Moving wires lie in the left side of a welding robot's forearm and bulge up to 10 mm out of the casting's face, and this cover keeps spatter and dust off them and comes off for service. Measured from the wrist's bend axis along the forearm's centre line, the opening runs from 244 mm behind to 36 mm ahead and up to 36 mm to each side, and M4 threads lie on the line 261 mm behind and 39 mm to each side of it at 200 and 90 mm behind and 20 mm ahead. The face ends 270 mm behind, where it is 82 mm high, and 55 mm ahead in an arc round the axis; a foam gasket is squeezed to 1.4 mm, and 1,000 covers are needed a year.

Wires that move need a dish over them, not a flat lid. A dish this long with a flat rim suits injection moulding, and 1,000 a year justify the tool. I choose flame-retardant PC-ABS because spatter lands on it.

The cover is 322 mm long and 90 mm high, with a wall of 2.5 mm, and of 3 mm in the dish's leaning sides. The dish rises 13 mm from the gasket, so its inside stands 11.9 mm off the casting and clears the wires by about 2 mm. Its sides lean in 3 mm over that height, which frees it from the mould and stiffens the long rim.

Where dish and rim meet, the radius is 1.25 mm outside and 3.75 mm inside. The difference is the rim's 2.5 mm, so the corner is no thicker than the dish's sides and doesn't sink.

Seven 4.5 mm holes match the threads. Some are 110 mm apart, which the soft foam allows where hard rubber would bow the rim.

CAD program (CadQuery, mm):

```python
"""Cable cover. y runs forward along the forearm, and the wrist's bend axis lies at y = 680, z = 0.
The casting's face is at x = -60, and the dish rises from it toward -x."""

import math
import cadquery as cq

WRIST_Y = 680
CLEAR = {3: 3.4, 4: 4.5, 5: 5.5, 6: 6.6, 8: 9, 10: 11}
FOAM = (2, 1.4)  # closed-cell, under the moulded cover
FORK_X = (-60, 75)
CABLE_COVER_X = FORK_X[0] - FOAM[1]


def both_sides(half):
    """An outline from its half below the first axis."""
    return half + [(u, -v, *r) for u, v, *r in half[::-1] if v]


def outline(workplane, corners):
    """The closed wire round corners (u, v, radius)."""
    points = [cq.Vector(u, v) for u, v, _ in corners]
    for k, (here, (_, _, radius)) in enumerate(zip(points, corners)):
        back = (points[k - 1] - here).normalized()
        on = (points[(k + 1) % len(points)] - here).normalized()
        half = back.getAngle(on) / 2
        leg = radius / math.tan(half)
        start, end = here + back * leg, here + on * leg
        middle = here + (back + on).normalized() * (radius / math.sin(half) - radius)
        workplane = workplane.lineTo(start.x, start.y) if k else workplane.moveTo(start.x, start.y)
        workplane = workplane.threePointArc((middle.x, middle.y), (end.x, end.y))
    return workplane.close()


CABLE_COVER = both_sides([(412, -40, 10), (470, -45, 40), (715, -45, 20), (734, -16, 50)])
CABLE_COVER_SCREWS = both_sides([(419, 0), (480, -39), (590, -39), (700, -39)])

COVER_WALL = 2.5
COVER_DISH = (428, WRIST_Y + 44, -33, 33, 22)  # y from and to, z from and to, corner radius
COVER_RISE = 13
COVER_FILLET = COVER_WALL / 2  # where the dish rises from the flange


def cable_cover_plate(start, end):
    """The cover's outline as a plate."""
    return outline(cq.Workplane("YZ", origin=(start, 0, 0)), CABLE_COVER).extrude(end - start)


def dish_section(by):
    """The dish's outline, moved inward."""
    y0, y1, z0, z1, radius = COVER_DISH
    return cq.Sketch().rect(y1 - y0 - 2 * by, z1 - z0 - 2 * by).vertices().fillet(radius - by)


def cable_cover_dish(wall):
    y0, y1, z0, z1, _ = COVER_DISH
    return (
        cq.Workplane("YZ", origin=(CABLE_COVER_X - COVER_RISE + wall, (y0 + y1) / 2, (z0 + z1) / 2))
        .placeSketch(
            dish_section(3 + wall),
            dish_section(wall).moved(cq.Location(cq.Vector(0, 0, COVER_RISE))),
        )
        .loft(ruled=True)
        .faces("<X")
        .edges()
        .fillet(4.5 - wall)
    )


def dish_foot(x):
    """Selects the edges where the dish meets the plate's face at x."""
    y0, y1, z0, z1, _ = COVER_DISH
    return cq.selectors.BoxSelector(
        (x - 0.1, y0 - 1, z0 - 1), (x + 0.1, y1 + 1, z1 + 1), boundingbox=True
    )


def cable_cover_outside():
    x = CABLE_COVER_X - COVER_WALL
    screws = (
        cq.Workplane("YZ", origin=(x, 0, 0))
        .pushPoints(CABLE_COVER_SCREWS)
        .circle(CLEAR[4] / 2)
        .extrude(COVER_WALL)
    )
    return (
        cable_cover_plate(x, CABLE_COVER_X)
        .union(cable_cover_dish(0))
        .edges(dish_foot(x))
        .fillet(COVER_FILLET)
        .cut(screws)
    )


def cable_cover_core():
    """The room under the cover. Its mouth is rounded by one wall more than the fillet outside, so the corner is no thicker than the dish's sides."""
    return (
        cable_cover_plate(CABLE_COVER_X, CABLE_COVER_X + 2 * COVER_WALL)
        .union(cable_cover_dish(COVER_WALL))
        .edges(dish_foot(CABLE_COVER_X))
        .fillet(COVER_FILLET + COVER_WALL)
    )


result = cable_cover_outside().cut(cable_cover_core())
```
